A 9.8 kg control transformer hangs on a vertical cabinet panel by this part, which carries its steel core, 150 mm across and 66 mm up the panel, with the core's back 8 mm in front of the panel. From the core's centre, four M6 panel screws sit nominally 61 mm to each side and 53.75 mm above and below; one fitter, working alone, sets the lower two, stands the transformer on them and then adds the upper two, with the centre of mass about 70 mm from the panel. The part also belongs to the earth path, which may have 0.1 Ω from terminal to panel mounting, and it has to let still air at 40 °C, sometimes damp, rise behind the warm core; it may take up 170 mm across and 145 mm up the panel, and 8,000 a year are needed.

One fitter has to hang 9.8 kg alone, so the two lower slots are open at the bottom edge and drop over screws already in the panel. The upper two are closed and 15 mm long. All are 7 mm wide for M6. The open slots end 48.25 mm below the core's centre. Standing on the lower screws, the plate then sits 2.5 mm low, and the upper screws keep 2 mm to the top of their slots, for panel holes drilled too far apart. Open slots that ended at 46.25 mm, to match the closed ones, would let the plate sit 4.5 mm low and put the upper screws right against the top, with no play.

At 8,000 a year a progressive die pays, and it forms the plate from 2 mm DC01. Ramps at 45° lift a deck to the core's back and leave 6 mm behind it. Openings 62 mm wide in both ramps let air rise through that gap. The deck is 142 mm wide, so the core overhangs it by 4 mm at each end. That leaves a corner for a weld, which also carries the earth path. The black impregnating resin on core and plate keeps the damp off the steel, but it insulates too, and it leaves no bare metal at the slots, so plain screws wouldn't secure the 0.1 Ω to the panel. Two M6 toothed lock washers, 11 mm across, are therefore supplied with each transformer, with a note to the fitter that one goes under the head of each upper screw. Their teeth cut through the resin beside the 7 mm slot, and the screw carries the earth path on into the panel. With steel at about 0.0002 Ω mm, even a single tooth's bite 0.2 mm across adds only 0.0002 / 0.2 = 0.001 Ω.

The weight pulls on the upper screws with 96 x 70 / 107.5 = 63 N. They act 19 mm from the opening's edge, where 80 mm of ramp remains: 63 x 19 / 53 = 23 MPa, which mild steel bears easily.

The model, in build123d:

```python
"""Foot plate: x across the panel, y up it, z out from it; the origin lies on the panel behind the core's centre."""

from math import radians, tan
from build123d import *

FOOT_W, FOOT_L, FOOT_T, FOOT_BEND, FOOT_R = 150, 129, 2, 2, 1.5
DECK_W, DECK_Y, DECK_Z, RAMP, EAR_Y = 142, 35, 8, 45, 43.5
RAMP_Y = DECK_Y + (DECK_Z - FOOT_T) / tan(radians(RAMP))
FOOT_LINE = [(DECK_Y, DECK_Z - FOOT_T / 2), (RAMP_Y, FOOT_T / 2), (FOOT_L / 2, FOOT_T / 2)]
FIX_X, FIX_Y, FIX_W = 122, 107.5, 7
FIX_L = 15  # length of the closed slots, at the top; their screws take toothed lock washers, for the earth path
FIX_PLAY = 2  # the open slots end this much lower, which keeps the upper screws off the top of theirs
VENT_W, VENT_FLAT = 62, 5.2
VENT_TOP, VENT_SLANT = 3.5, 6  # the opening's place and length along the ramp


def folded(points, thickness, radius):
    """Section of a bent strip about its middle line."""
    with BuildSketch() as section:
        with BuildLine():
            FilletPolyline(*points, radius=radius + thickness / 2)
        trace(line_width=thickness)
    return section.sketch


with BuildPart() as foot:
    with BuildSketch(Plane.YZ):
        add(folded([(-y, z) for y, z in FOOT_LINE[::-1]] + FOOT_LINE, FOOT_T, FOOT_BEND))
    extrude(amount=FOOT_W / 2, both=True)
    with BuildSketch() as plan:
        with GridLocations(0, FOOT_L / 2 + EAR_Y, 1, 2):
            Rectangle(FOOT_W, FOOT_L / 2 - EAR_Y)
        with GridLocations(FIX_X, 0, 2, 1), Locations((0, -(FIX_Y + FIX_L) / 2 - FIX_PLAY)):
            SlotOverall(2 * FIX_L, FIX_W, rotation=90, mode=Mode.SUBTRACT)
        fillet([v for v in plan.vertices() if not EAR_Y + 1 < abs(v.Y) < FOOT_L / 2 - 1], FOOT_R)
        with GridLocations(FIX_X, 0, 2, 1), Locations((0, FIX_Y / 2)):
            SlotOverall(FIX_L, FIX_W, rotation=90, mode=Mode.SUBTRACT)
        Rectangle(DECK_W, 2 * EAR_Y)
        with GridLocations(0, 2 * EAR_Y - VENT_FLAT, 1, 2):
            RectangleRounded(VENT_W, VENT_FLAT, FOOT_R, mode=Mode.SUBTRACT)
    extrude(amount=DECK_Z, mode=Mode.INTERSECT)
    # the openings run on up the ramps
    for turn in (0, 180):
        with BuildSketch(Plane(Rot(Z=turn) * Pos(0, *FOOT_LINE[0]) * Rot(X=-RAMP))), Locations((0, VENT_TOP + VENT_SLANT / 2)):
            RectangleRounded(VENT_W, VENT_SLANT, FOOT_R)
        extrude(amount=FOOT_T, both=True, mode=Mode.SUBTRACT)

result = foot.part
```
